- The base of a three-finger apple gripper: it carries the finger pivots in front and the motor behind.
- Datum: motor axis and the part's rear face.
- Motor: centring boss 22 mm across and 2 mm high; M3 threads, 4.5 mm deep, on a 31 mm square; 8 mm lead screw through the middle.
- The housing behind is 70 mm across, with M4 threads at 27 mm on either side of the axis.
- Finger pivots: 3 mm steel pins at 31.5 mm radius, 12 mm in front of the datum face, 120° apart; the first lies at 90° to the line of the M4 threads. Each finger straddles its pivot with a 5 mm gap and swings down to about 5.5 mm below the pin.
- Peak load on each pin: 270 N, mostly inward.
- Ten a year.

The pins set the fingers' geometry, so the plate and its three pivot lugs are one piece of 6061-T6, milled round the lugs. The pin holes are then reamed to 3.03 mm in a jig.

The plate is 70 mm across, flush with the housing, and 5 mm thick. An M3 x 8 screw then has 3 mm of thread in the motor, and the swinging fingers stay 1.5 mm clear. A 22.1 mm bore centres the motor's boss and passes the lead screw.

Each lug is 4.76 mm wide in the finger's 5 mm gap, which leaves 0.12 mm a side and keeps the finger from rocking. It runs from 27.5 mm radius to the plate's edge at 35 mm. The inward load acts 7 mm above the plate: 270 x 7 / (4.76 x 7.5² / 6) = 42 MPa at the root, far below the alloy's yield. On the pin hole it is 270 / (3 x 4.76) = 19 MPa.

The model, in build123d:

```python
"""Palm."""

import math
from collections import namedtuple
from build123d import *

PITCH = {3: 0.5, 4: 0.7, 5: 0.8, 6: 1, 8: 1.25}  # ISO coarse threads
TAP_DRILL = {3: 2.5, 4: 3.3, 5: 4.2, 6: 5, 8: 6.8}
CLEARANCE = {3: 3.4, 4: 4.5, 5: 5.5, 6: 6.6, 8: 9}
COUNTERBORE = {3: 6.2, 4: 8, 5: 10, 6: 11, 8: 14.5}
DRILL_POINT = 140
Motor = namedtuple("Motor", "side length holes hole deep pilot pilot_h shaft reach flat front rear notch neck")
NEMA17 = Motor(42.3, 40, 31, 3, 4.5, 22, 2, 8, 33, 0, 8, 9, 0, 0)


def grid(xs, ys):
    return [(x, y) for x in xs for y in ys]


def both(*sizes):
    return [s * v for v in sizes for s in (-1, 1)]


BRACKET_L = 52
CAGE_L = 48
CAGE_D = 70
PALM_SCREWS = 27
PALM_Z, PALM_D, PALM_T = BRACKET_L + CAGE_L, CAGE_D, 5
FINGER_TURNS = (0, 120, 240)
PIVOT = (31.5, 112)
LINK_T = 4.76
PIN_D = 3
UP = (0, 0, 1)
STANDING = (Align.CENTER, Align.CENTER, Align.MIN)
Bore = namedtuple("Bore", "at along d depth kind through", defaults=("drill", False))  # kind: drill, flat, tap, ream or seat


def clearance(at, along, size, depth, sunk=0):
    """A screw's through hole, counterbored if its head is sunk."""
    return [Bore(at, along, CLEARANCE[size], depth, through=True)] + [Bore(at, along, COUNTERBORE[size], sunk, "flat")] * bool(sunk)


def joined(lists):
    return [item for items in lists for item in items]


def drilled_depth(hole):
    """How deep the drill's full diameter goes: three pitches past a blind thread, and 1.5 past a blind reamed hole."""
    past = 3 * PITCH[hole.d] if hole.kind == "tap" else 1.5 * (hole.kind == "ream")
    return hole.depth + past * (not hole.through)


def drill(holes):
    """Cuts these holes from the part that is being built."""
    cutters = []
    for hole in holes:
        plane = Plane(hole.at, z_dir=hole.along)
        cutter = Solid.make_cylinder(hole.d / 2, hole.depth, plane)
        if hole.kind in ("tap", "drill", "ream") and not hole.through:
            r, depth = {"tap": TAP_DRILL.get(hole.d), "drill": hole.d, "ream": round(hole.d - 0.2, 1)}[hole.kind] / 2, drilled_depth(hole)
            point = Solid.make_cone(r, 0, r / math.tan(math.radians(DRILL_POINT / 2)), plane.offset(depth))
            cutter = cutter.fuse(Solid.make_cylinder(r, depth, plane), point)
        cutters.append(cutter)
    add(cutters, mode=Mode.SUBTRACT)


def span(size):
    """From and to; a single size is centred."""
    return size if isinstance(size, tuple) else (-size / 2, size / 2)


def slab(x, y, z, mode=Mode.ADD):
    spans = [span(size) for size in (x, y, z)]
    with Locations(tuple((a + b) / 2 for a, b in spans)):
        Box(*(abs(b - a) for a, b in spans), mode=mode)


def disc(d, z, mode=Mode.ADD):
    z0, z1 = span(z)
    with Locations((0, 0, z0)):
        Cylinder(d / 2, z1 - z0, align=STANDING, mode=mode)


def pin_holes(radius, z, width, d):
    """One reamed hole across each of the three lugs."""
    return [Bore(tuple(Vector(radius, width / 2, z).rotate(Axis.Z, a)), tuple(Vector(0, -1, 0).rotate(Axis.Z, a)), d, width, "ream", True) for a in FINGER_TURNS]


def palm_holes():
    holes = joined(clearance((x, y, 0), UP, 3, PALM_T) for x, y in grid(span(NEMA17.holes), span(NEMA17.holes)))
    holes += joined(clearance((0, y, 0), UP, 4, PALM_T) for y in both(PALM_SCREWS))
    return holes + [Bore((0, 0, 0), UP, NEMA17.pilot + 0.1, PALM_T, "seat", True)]


def palm_pin_holes():
    return pin_holes(PIVOT[0], PIVOT[1] - PALM_Z, LINK_T, PIN_D + 0.03)


with BuildPart() as palm:  # NEMA 17 face below, three pivot lugs above
    disc(PALM_D, (0, PALM_T))
    with PolarLocations(PIVOT[0], len(FINGER_TURNS)):
        slab((-4, 6), LINK_T, (PALM_T, PIVOT[1] - PALM_Z + 4))
    disc(PALM_D, (0, PIVOT[1]), Mode.INTERSECT)
    drill(palm_holes() + palm_pin_holes())

result = palm.part
```
